Inside a hollow robot joint a thin tube turns with the output, guards the cables from the motor's rotor and carries an encoder ring. Lengths count from its end in the output hub.
- Hub: Ø18 H7 bore, 0 to 14 mm, warm in use; a Ø2 locking pin enters from one side at 11 mm.
- Rotor: Ø20 bore round the tube, turning at up to 4,800 rpm. Its grease seal runs on Ø18 at about 40 mm.
- Guide bearing: 18 x 24 x 4, at 129 to 133 mm, in the rotor. It must not be loaded when the output tilts slightly.
- Encoder ring: bore 17.8, 3 mm long, at 134 to 137 mm, to be set by 1 mm either way and bonded.

A cable liner goes inside or, in one joint, a slip ring of Ø14.9 in its place. Three joints a machine make 600 a year.

Between a Ø14.9 slip ring and a Ø20 rotor bore there is little room. A Ø18 tube with a Ø15 bore leaves a 1.5 mm wall and 1 mm of air to the rotor.

The seal decides the material. At 4,800 rpm its lip runs at π × 0.018 × 80 = 4.5 m/s, which would wear a groove into aluminium. C45 is turned from tube, hardened where the lip runs, and ground.

The tube is 138.2 mm long and has three seats:
- Ø18.03 for 14 mm, pressed into the hub. A Ø1.98 hole takes the pin, which still holds when the warm hub grows.
- Ø18 under the seal.
- Ø17.74 for the last 11.5 mm. The encoder ring slides here with 0.06 mm of play for its bond, and the end leaves it 1 mm to move outward.

The guide bearing sits on the third seat with 0.26 mm of play. A groove 1.3 mm wide with a Ø16.5 root holds a 1 mm O-ring, squeezed by a quarter, on which the bearing floats when the output tilts.

CAD program (CadQuery, mm):

```python
"""Wrist cable sleeve. Its end in the hub, from which the brief counts, lies at z = -5.5; z runs toward the encoder ring."""

import cadquery as cq

TIGHT, SNUG = 0.03, 0.02  # interference of a press fit, and of a pin or a ring that is drawn off again
BOND = 0.06  # play of a bonded seat
SEAM = 1  # gap between two links
coupling_depth = 12
sleeve_d, sleeve_wall = 18, 1.5
brake_h = 13
BEARING_W, GUIDE_W, SEAL_W, SPRING_W, LIP = 7, 4, 4, 1, 1.5
BRAKE_EAR = 5
READ_GAP = 0.5
CUP_PILOT = 3
RING_SETTING = 1  # each way
GUIDE_FLOAT, GUIDE_GROOVE = 0.2, (1.3, 0.75)  # the groove's width, and its depth under the ring
SLEEVE_PIN_D, SLEEVE_PIN_INSET = 2, 3  # locks the sleeve in its hub at any temperature; the output bearing shuts it in
SQUEEZED = 0.8

ring_w = 12
gear_z, pilot, o_ring = 46, 22, (65, 1.5)  # size 25 gear
stack, winding = 30, 4.5

# heights; z = 0 is the housing's output face
seal_z = gear_z + SQUEEZED * o_ring[1]
front_z = seal_z + SEAL_W + LIP
retainer_z = front_z + BEARING_W
stack_z = retainer_z + 4 + winding  # a wide stator's end winding lies round the retainer
rear_z = stack_z + stack + winding + LIP
can_z = rear_z + BEARING_W + SPRING_W + 2
shaft_z = can_z + brake_h
reader_z = shaft_z + BRAKE_EAR
hub_z = -SEAM - coupling_depth / 2
hub_pilot_z = ring_w - CUP_PILOT - 0.5

# the sleeve's steps: in the hub, under its seal, in the guide bearing and the encoder's ring
sleeve_bore = sleeve_d - 2 * sleeve_wall
hub_d, guide_d = sleeve_d + TIGHT, sleeve_d - GUIDE_FLOAT - BOND
sleeve_start = hub_z + LIP
guide_z = shaft_z - GUIDE_W - 2 * RING_SETTING
sleeve_end = reader_z - READ_GAP + RING_SETTING

sleeve = (
    cq.Workplane("XZ")
    .polyline([
        (sleeve_bore / 2, sleeve_start),
        (hub_d / 2, sleeve_start),
        (hub_d / 2, hub_pilot_z),
        (sleeve_d / 2, hub_pilot_z),
        (sleeve_d / 2, guide_z),
        (guide_d / 2, guide_z),
        (guide_d / 2, sleeve_end),
        (sleeve_bore / 2, sleeve_end),
    ])
    .close()
    .revolve(360, (0, 0, 0), (0, 1, 0))
    .faces("<Z or >Z").edges().chamfer(0.3)
)

groove_w, groove_depth = GUIDE_GROOVE
guide_groove = (
    cq.Workplane("XY", origin=(0, 0, shaft_z - GUIDE_W / 2 - groove_w / 2))
    .circle(sleeve_d / 2)
    .circle(sleeve_d / 2 - groove_depth)
    .extrude(groove_w)
)

sleeve_pin_hole = (
    cq.Workplane("YZ", origin=(0, 0, hub_pilot_z - SLEEVE_PIN_INSET))
    .circle((SLEEVE_PIN_D - SNUG) / 2)
    .extrude(pilot / 2)
)

result = sleeve.cut(guide_groove).cut(sleeve_pin_hole)
```
